Background: in an eyelash curler, a soft pad rises and presses the lashes against a fixed upper edge. Design that edge.

1. It spans two parallel round steel posts, 2.4 mm thick and 32 mm apart between centres, and is fixed to them permanently.
2. The pad is 2.8 mm wide and follows a 17 mm radius, convex to the front. Its middle is 9.8 mm ahead of the posts' axes.
3. The pad's face rises 12 degrees towards the front. Unsqueezed, it would stop 6.7 mm below the post tops, measured at the posts. The edge should sink 0.5 to 0.7 mm into it.
4. A comb rises in front, its inner face 11.2 mm ahead of the posts at the middle. It ends 1.9 mm below the post tops.
5. The pad pushes up with 75 N.
6. It works beside the eye, in damp air, so no edge may scratch.
7. Yearly need: 500,000.

A pressed strip suits this: 1 mm DC01, blanked, formed, welded to the posts and chrome plated with them. The strip is 29.6 mm wide, so its flat end tabs lie against the insides of the posts. Each round post meets its tab along a line, which concentrates the welding current.

The strip follows the pad's 17 mm radius, with 2 mm corners leading into the tabs. Its height at the posts is 7.3 mm, which puts the lower edge 0.6 mm into the pad. That edge rises 12 degrees to the front, so it meets the pad evenly all round.

Above the post tops the middle flares forward at 45 degrees. This turns the upper edge away from the eye and stiffens the span. The flare starts above the comb's highest point, so the two can't touch. The rim is rounded to 0.4 mm, which leaves only a 0.2 mm flat along the lower edge of the 1 mm sheet. The upper edge is cut aslant through the flare, so its flat widens to 0.4 mm in the middle.

The part in FreeCAD (millimetres):

```python
"""Blade."""

from math import atan2, cos, degrees, pi, radians, sin, sqrt, tan

import FreeCAD as App
import Part
from FreeCAD import Vector

WIRE = 2.4
POST_Y = 16
BLADE_T, BLADE_R, BLADE_BACK, BLADE_H = 1, 17, 7.1, 7.3
BLADE_CORNER, BLADE_TAB, TAB_R, EDGE_R = 2, 1.2, 0.8, 0.4
EDGE_SLOPE, TOP_SLOPE = 12, 16
FLARE, FLARE_FROM, FLARE_R = 45, 0.5, 2
SEAT_Y = POST_Y - WIRE / 2


def blade_band(tab):
    """The formed strip before it is trimmed."""
    y, back = SEAT_Y - BLADE_T / 2, BLADE_BACK - tab
    corner_y = y - BLADE_CORNER
    corner_x = sqrt((BLADE_R - BLADE_CORNER) ** 2 - corner_y**2)
    end = atan2(corner_y, corner_x)

    def arc(x, y, radius, start, stop):
        circle = Part.Circle(Vector(x, y, 0), Vector(0, 0, 1), radius)
        return Part.ArcOfCircle(circle, start, stop).toShape()

    plan = Part.Wire(
        [
            Part.makeLine(Vector(back, -y, 0), Vector(corner_x, -y, 0)),
            arc(corner_x, -corner_y, BLADE_CORNER, -pi / 2, -end),
            arc(0, 0, BLADE_R, -end, end),
            arc(corner_x, corner_y, BLADE_CORNER, end, pi / 2),
            Part.makeLine(Vector(corner_x, y, 0), Vector(back, y, 0)),
        ]
    )

    inner, outer = -y + BLADE_T / 2, -y - BLADE_T / 2
    bend_y = -y - FLARE_R
    r_in, r_out = FLARE_R + BLADE_T / 2, FLARE_R - BLADE_T / 2
    a = radians(FLARE)

    def bend(r, angle):
        return Vector(back, bend_y + r * cos(angle), FLARE_FROM + r * sin(angle))

    flare = Vector(0, -BLADE_H * sin(a), BLADE_H * cos(a))
    profile = Part.Wire(
        [
            Part.makePolygon(
                [
                    bend(r_out, 0),
                    Vector(back, outer, -2 * BLADE_H),
                    Vector(back, inner, -2 * BLADE_H),
                    bend(r_in, 0),
                ]
            ),
            Part.Arc(bend(r_in, 0), bend(r_in, a / 2), bend(r_in, a)).toShape(),
            Part.makePolygon(
                [
                    bend(r_in, a),
                    bend(r_in, a) + flare,
                    bend(r_out, a) + flare,
                    bend(r_out, a),
                ]
            ),
            Part.Arc(bend(r_out, a), bend(r_out, a / 2), bend(r_out, 0)).toShape(),
        ]
    )
    band = plan.makePipeShell([profile], True, False)
    return band.translated(Vector(-BLADE_BACK, 0, 0))


edge, top = tan(radians(EDGE_SLOPE)), tan(radians(TOP_SLOPE))
corners = [
    (-BLADE_BACK, -BLADE_H - BLADE_BACK * edge),
    (BLADE_R, -BLADE_H + BLADE_R * edge),
    (BLADE_R, BLADE_R * top),
    (-BLADE_BACK, -BLADE_BACK * top),
]
outline = [Vector(x, -2 * POST_Y, z) for x, z in corners]
side = Part.Face(Part.makePolygon(outline + outline[:1])).extrude(
    Vector(0, 4 * POST_Y, 0)
)

blade = blade_band(BLADE_TAB).common(side)
tab_edges = [
    e
    for e in blade.Edges
    if e.BoundBox.XMax < -BLADE_TAB + 0.1 and e.BoundBox.ZLength < 0.1
]
blade = blade.makeFillet(TAB_R, tab_edges)
planes = [f for f in blade.Faces if isinstance(f.Surface, Part.Plane)]
lips = sorted(planes, key=lambda f: f.Area)[-2:]
rim = [e for f in lips for e in f.Edges if e.BoundBox.XLength > 0.1]
blade = blade.makeFillet(EDGE_R, rim)  # runs on all round the rim

result = blade
Part.show(result)
```
